A pool cleaner clings to floor and walls by the suction under a flexible disc round its foot. Design that disc.

- It turns freely round a neck 115 mm across, between a soft ring whose top is 23.1 mm above the floor and a flange 131 mm across at 27 mm.
- To change it, the owner pulls it by hand over a rim 125 mm across.
- 95 to 121 litres a minute must enter through it or under its edge, with sand and small litter. Suction should hold the cleaner with at least 20 N, yet let it slide on in short hops.
- The water's way must stay open when suction draws the disc down.
- It must follow the curve between floor and wall.
- At most 450 mm across.
- Sun, chlorine, rough plaster.
- 50,000 a year.

Grip and inflow pull against each other, so I size the inlets first. About 2,400 mm² lets 95 l/min in at 0.66 m/s. The 218 Pa this takes, on a 380 mm circle, holds with 25 N, and 121 l/min gives 40 N.

The skirt is 400 mm across, injection moulded in TPU of 85 Shore A, with a web 2.2 mm thick. Most of the water comes through 72 pleats in eight groups. Each pleat is 4.4 mm wide with 1.1 mm walls, open below and at its end. The thin folds also let the rim bend where floor meets wall. Between the groups, eight arched scallops lift the edge by 4.5 mm for litter. Nubs 3 mm high under the web keep it off the floor when suction pulls it down.

The hub's bore of 116.5 runs on the neck with 1.5 mm of play. Going over the 125 mm rim it stretches by 7%, which soft TPU takes. It is 3.1 mm thick and has 0.8 mm of play in height. Low round pips stand on the panels.

CAD program (build123d, mm):

```python
"""Skirt."""

import functools
import math
from build123d import *

DRAFT = 0.7
SKIRT_D, SKIRT_RIM_R, SKIRT_WEB = 400, 190, 2.2
SKIRT_BORE = 116.5
HUB_R, HUB_Z, HUB_T = 72, 23.1, 3.1
ROOT_R, ROOT_Z, ROOT_STEP = 119, 13, 0.3  # where the fins begin
FIN_GROUPS, FINS, FIN_PITCH = 8, 9, 3.1
FIN_T, FIN_WALL, FIN_TIP_Z, FIN_CREST = 4.4, 1.1, 12, (134, 22)  # each fin is a pleat, open below and at its end
PIP_D, PIP_H, PIP_RADII, PIP_ANGLE = 9, 0.6, (133, 151, 169), 5.3
NUB_D, NUB_H = 3, 3  # one under each pip keeps the water's way open when suction draws the web down
SCALLOP_FROM, SCALLOP_R, SCALLOP_RISE = 167, 24, 4.5


def tan(angle):
    return math.tan(math.radians(angle))


def turned(*outline):
    """A round body from its outline in radius and height."""
    with BuildPart() as body:
        with BuildSketch(Plane.XZ):
            Polygon(*outline, align=None)
        revolve(axis=Axis.Z)
    return body.part


def dome(d, height):
    """A low round bump, d across on z = 0, with a root below it."""
    with BuildPart() as bump:
        with BuildSketch(Plane.XZ):
            with BuildLine():
                TangentArc((0, height), (0.7 * d, -height), tangent=(1, 0))
                Polyline((0.7 * d, -height), (0.7 * d, -2 * height), (0, -2 * height), (0, height))
            make_face()
        revolve(axis=Axis.Z)
    return bump.part


SKIRT_UNDERSIDE = [(SKIRT_BORE / 2, HUB_Z), (HUB_R, HUB_Z), (ROOT_R, ROOT_Z), (SKIRT_RIM_R, 0)]
RIM_FLARE = (SKIRT_D / 2 - SKIRT_RIM_R) / (FIN_TIP_Z - 1)
PANEL_SLOPE = math.degrees(math.atan(ROOT_Z / (SKIRT_RIM_R - ROOT_R)))
PLEATS = [Rot(0, 0, group * 360 / FIN_GROUPS + (i - FINS // 2) * FIN_PITCH) for group in range(FIN_GROUPS) for i in range(FINS)]


def panel_top(r):
    return (SKIRT_RIM_R - r) * tan(PANEL_SLOPE) + SKIRT_WEB


def skirt_envelope():
    """The flared rim on which web, fins and scallops all end."""
    top = 2 * HUB_Z
    return turned((0, -1), (SKIRT_RIM_R - RIM_FLARE, -1), (SKIRT_D / 2, FIN_TIP_Z - 1), (SKIRT_D / 2 - 1, top), (0, top))


def skirt_fin(wall=0.0):
    """A pleat's outside or, smaller by its wall, the water's way in it."""
    tip = SKIRT_D / 2 + 1
    root = [(ROOT_R - 2 + 2 * wall, ROOT_Z + 1.2 - 2 * wall), (tip, panel_top(tip) - 1 - 2 * wall)]
    with BuildPart() as fin:
        with BuildSketch(Plane.XZ) as side:
            Polygon(*root, (tip, FIN_TIP_Z - wall), (FIN_CREST[0] + wall / 2, FIN_CREST[1] - wall), align=None)
            fillet(side.vertices().sort_by(Axis.Y)[-1], 18)
        extrude(amount=FIN_T, both=True)
        with BuildSketch(Plane.YZ):
            with Locations((0, -SKIRT_WEB)):
                Trapezoid(FIN_T - 2 * wall, HUB_Z + SKIRT_WEB, 90 - DRAFT, align=(Align.CENTER, Align.MIN))
        extrude(amount=tip, mode=Mode.INTERSECT)
    return fin.part


def scallop(radius):
    """The arch that lifts a panel's rim, so that water and dirt pass under it."""
    lift = math.degrees(math.atan(SCALLOP_RISE / (SKIRT_RIM_R - SCALLOP_FROM))) - PANEL_SLOPE
    crown = Pos(SCALLOP_FROM, 0, panel_top(SCALLOP_FROM)) * Rot(0, -lift, 0) * Pos(0, 0, -SCALLOP_R)
    with BuildPart() as arch:
        with BuildSketch(Plane(crown * Plane.YZ.location).offset(-4)):
            Circle(radius, align=Align.CENTER)
            split(bisect_by=Plane.XZ.offset(-SCALLOP_R / 2), keep=Keep.BOTTOM)
        extrude(amount=SKIRT_D / 2 - SCALLOP_FROM + 10)
    return arch.part


def under_skirt():
    return turned((0, -40), (0, HUB_Z), *SKIRT_UNDERSIDE[1:-1], (SKIRT_D / 2 + 12, panel_top(SKIRT_D / 2 + 12) - SKIRT_WEB), (SKIRT_D / 2 + 12, -40))


@functools.cache
def make_skirt():
    edge = SKIRT_D / 2
    half_group = 180 / FIN_GROUPS
    pips = [Rot(0, 0, side * PIP_ANGLE) * Pos(r, 0, panel_top(r)) for r in PIP_RADII for side in (1, -1)]
    pip, nub = dome(PIP_D, PIP_H), turned((0, -1), (NUB_D / 2, -1), (NUB_D / 2 - 0.3, 0.5 - SKIRT_WEB - NUB_H), (NUB_D / 2 - 0.8, -SKIRT_WEB - NUB_H), (0, -SKIRT_WEB - NUB_H))
    with BuildPart() as skirt:
        add(turned((SKIRT_BORE / 2, 0), (edge, -3), (edge, panel_top(edge)), (ROOT_R, ROOT_Z + SKIRT_WEB), (ROOT_R - ROOT_STEP, ROOT_Z + SKIRT_WEB + ROOT_STEP),
                   (HUB_R + 1, HUB_Z + SKIRT_WEB + ROOT_STEP), (HUB_R, HUB_Z + HUB_T), (SKIRT_BORE / 2 + 0.3, HUB_Z + HUB_T), (SKIRT_BORE / 2, HUB_Z + HUB_T - 0.3)))
        with PolarLocations(0, FIN_GROUPS, start_angle=half_group):
            add(scallop(SCALLOP_R))
        add(under_skirt(), mode=Mode.SUBTRACT)
        with PolarLocations(0, FIN_GROUPS, start_angle=half_group):
            add(scallop(SCALLOP_R - SKIRT_WEB), mode=Mode.SUBTRACT)
            with Locations([place * Rot(0, PANEL_SLOPE, 0) for place in pips]):
                add(pip)
            with Locations(pips):
                add(nub)
        with Locations(PLEATS):
            add(skirt_fin())
            add(skirt_fin(FIN_WALL), mode=Mode.SUBTRACT)
        add(skirt_envelope(), mode=Mode.INTERSECT)
    return skirt.part


result = make_skirt()
```
